A folding loop antenna rides on the tip of a satellite's mast, and this part joins the two. Requirements, from the mast tip's face (z = 0) and the mast's axis:

- Mast tip: four M4 on a 90 mm circle, from 45°.
- The antenna's base plate sits at z = 59.6, held by three M4 on a 56 mm circle, from 90°.
- A lock actuator, 40 mm across and 40 long, hangs from the base plate on the axis, down to z = 19.6.
- The mast's cable, up to 7 mm thick, comes up at (0, 16). It must meet three pairs of antenna leads, which arrive from outside at 270°, 30° and 150° through 6 mm bushes.
- The antenna weighs 3.5 kg, with its centre 15 mm beyond the base plate, and sees 15 g sideways at launch.
- One is needed, for use in vacuum.

The actuator has to sit inside, so the stem is a tube with a flange, turned from 6061 in one piece.

The bore is 44 mm: 2 mm clear around the actuator, and wide enough for the cable, whose outer side lies 19.5 mm from the axis. Outside it measures 68 mm. That gives a 12 mm wall with the M4 threads in its middle, tapped 10 deep.

At launch, 3.5 kg × 147 × 75 mm makes 38 N m. The tube hardly notices (1.5 MPa). The 104 mm foot does the work: up to 250 N a screw, 11 mm from the wall, bends its 5 mm to around 30 MPa.

The lead holes lie at z = 12.6, below the actuator, where the cables have room to be joined. They sit 60° away from the threads above.

The model, in build123d:

```python
"""Loop stem."""

from math import cos, radians, sin
from build123d import *

WIDE_R = 630
CLEAR = {3: 3.4, 4: 4.5, 5: 5.5, 6: 6.6}  # clearance holes, ISO 273 medium
LEAD_HOLE = 6
MASTS = {"long mast": (225, 23, 465), "short mast": (135, 14, 480), "loop mast": (315, 7, 520)}  # azimuth, bays, distance of the mast's own base plate from the satellite's axis
STACK_PITCH = 5.2
BATTEN_T = 5
CAN_FLOOR = 6
TIP_PCD = 90
TIP_T = 6
PAYLOAD_FOOT_D = 104
PAYLOAD_FOOT_T = 5
LOOP_Z = 3
WINDING_IN = 47
STEM_D, STEM_BORE, STEM_PCD, STEM_TAP = 68, 44, 56, 10
CUT = Mode.SUBTRACT
BASE = (Align.CENTER, Align.CENTER, Align.MIN)
CENTRE = [(0, 0)]


def polar(r, angle):
    return r * cos(radians(angle)), r * sin(radians(angle))


def circle_of(d, count, start=0):
    return [polar(d / 2, start + 360 * k / count) for k in range(count)]


def boss(d, z0, z1, at=CENTRE, mode=Mode.ADD):
    with Locations(*[(x, y, z0) for x, y in at]):
        Cylinder(d / 2, z1 - z0, align=BASE, mode=mode)


def holes(d, z0, z1, at=CENTRE):
    boss(d, z0, z1, at, CUT)


def bore(d, depth, start, along):
    """A hole that enters at start."""
    with Locations(Plane(start, z_dir=along)):
        Cylinder(d / 2, depth, align=BASE, mode=CUT)


TIP_SCREWS = circle_of(TIP_PCD, 4, 45)
STACK_TOP = {name: CAN_FLOOR + bays * STACK_PITCH + BATTEN_T for name, (_, bays, _) in MASTS.items()}
STEM_L = WIDE_R + LOOP_Z - MASTS["loop mast"][2] - STACK_TOP["loop mast"] - TIP_T


def payload_foot():
    boss(PAYLOAD_FOOT_D, 0, PAYLOAD_FOOT_T)
    holes(CLEAR[4], 0, PAYLOAD_FOOT_T, TIP_SCREWS)


STEM_SCREWS = circle_of(STEM_PCD, 3, 90)
STEM_WIRE_HOLES = [((*polar(STEM_D / 2, a), STEM_L - WINDING_IN), (*polar(-1, a), 0)) for a in (270, 30, 150)]

with BuildPart() as p:
    payload_foot()
    boss(STEM_D, 0, STEM_L)
    holes(STEM_BORE, 0, STEM_L)
    holes(4, STEM_L - STEM_TAP, STEM_L, STEM_SCREWS)
    for start, along in STEM_WIRE_HOLES:
        bore(LEAD_HOLE, STEM_D / 4, start, along)

result = p.part
```
